Under the doors of a delivery robot's cabinet runs a member that carries the door seal and the lower lock point. Distances are from the robot's centre plane, heights from the ground.

- Corner posts: aluminium, outer faces at 220.5 mm, 338.5 to 368.5 mm fore and aft. End skins start at 368.5.
- Door seal: needs a flat upright land at 265.5 mm, from 369 to 391 mm high.
- Door opening: nothing above 392 mm.
- Outer skin: curves beneath with an inside radius of 43.5 mm about a line 227 mm out, 375 mm high.
- Lock keeper: an M6 shoulder screw upright at 236.5 mm, 56 mm forward of the middle. The door pulls it outward with 320 N, 11 mm above the top face.
- Emergency key: a 4 mm hexagon, passes upward at 259 mm, also 56 mm forward.
- 40 a year, in rain.

One tube can be both seal land and lock beam. Its width follows from the posts and the land: 265.5 - 220.5 = 45 mm. For height I take 30 mm. That covers the 22 mm the seal needs, and the lower outer corner still clears the curved skin by 2.7 mm. A 40 mm tube would cut into it.

The section is 45 x 30 x 2 in 6063-T6, sawn to 730 mm, so it spans both posts and stops 3.5 mm short of each end skin.

The keeper's pull tries to tilt its screw, which a 2 mm wall would not resist for long. So a 14.2 mm hole goes through both walls for a solid threaded boss, welded in. The pull acts 12 mm above the middle of the upper wall, and the walls lie 28 mm apart, so the upper one takes about 460 N outward and the lower one 140 N inward.

A 6.5 mm hole, also through both walls, guides the emergency key. All holes are drilled in a jig.

The model, in build123d:

```python
"""Sill. The small hole passes the emergency key, which opens the doors without power.

Origin in the middle of the tube, 243 mm out from the robot's centre plane and 376.5 mm above the ground; x points outward, y to the rear and z up."""

import math
from build123d import *

BAR = 30
AL_WALL = 2
AL_R = 0.5
PILLAR_OUT = 220.5
SILL_W = 45
SIDE_RAIL_Y = 365
KEY_WAY = 6.5
KEEPER_BOSS_HOLE = 14.2
ROD_X = 259
ROD_Y = -56
KEEPER_R = 22.5


def outline(*corners):
    """A face through corners (x, y), or (x, y, radius) where the corner is rounded."""
    points, runs = [Vector(*c[:2]) for c in corners], []
    for k, (p, c) in enumerate(zip(points, corners)):
        if len(c) == 2 or not c[2]:
            runs.append([p])
            continue
        a, b = (points[k - 1] - p).normalized(), (points[(k + 1) % len(points)] - p).normalized()
        half = math.acos(a.dot(b)) / 2
        runs.append([p + a * (c[2] / math.tan(half)), p + (a + b).normalized() * (c[2] / math.sin(half) - c[2]), p + b * (c[2] / math.tan(half))])
    edges = []
    for run, after in zip(runs, runs[1:] + runs[:1]):
        if len(run) == 3:
            edges.append(Edge.make_three_point_arc(*run))
        if (after[0] - run[-1]).length > 1e-6:
            edges.append(Edge.make_line(run[-1], after[0]))
    face = Face(Wire(edges))
    return face if face.normal_at().Z > 0 else Face(Wire([e.reversed() for e in reversed(edges)]))


def rod(d, start, end, at=((0, 0),), plane=Plane.XY, mode=Mode.ADD):
    """Round bosses at places on a plane, from start to end along its normal."""
    for u, v in at:
        extrude(plane * Pos(u, v, start) * Face(Wire.make_circle(d / 2)), amount=end - start, mode=mode)


def drill(d, start, end, at=((0, 0),), plane=Plane.XY):
    rod(d, start, end, at, plane, Mode.SUBTRACT)


def block(xs, ys, zs, r=0, plane=Plane.XY, mode=Mode.ADD):
    """A box between the given bounds on a plane, its upright edges rounded to r."""
    corners = [(xs[0], ys[0], r), (xs[1], ys[0], r), (xs[1], ys[1], r), (xs[0], ys[1], r)]
    extrude(plane * Pos(0, 0, zs[0]) * outline(*corners), amount=zs[1] - zs[0], mode=mode)


def span(size, middle=0):
    return middle - size / 2, middle + size / 2


def box_tube(plane, w, h, wall, length, r=AL_R):
    block(span(w), span(h), span(length), r, plane)
    block(span(w - 2 * wall), span(h - 2 * wall), span(length), max(r - wall, 0), plane, Mode.SUBTRACT)


FRONT = Plane.XZ
KEEPER_AT = (ROD_X - KEEPER_R, ROD_Y)
SILL_X = PILLAR_OUT + SILL_W / 2


def door_rail():
    box_tube(FRONT, SILL_W, BAR, AL_WALL, 2 * SIDE_RAIL_Y)
    drill(KEEPER_BOSS_HOLE, -BAR, BAR, [(KEEPER_AT[0] - SILL_X, ROD_Y)])


with BuildPart() as p:
    door_rail()
    drill(KEY_WAY, -BAR, BAR, [(ROD_X - SILL_X, ROD_Y)])

result = p.part
```
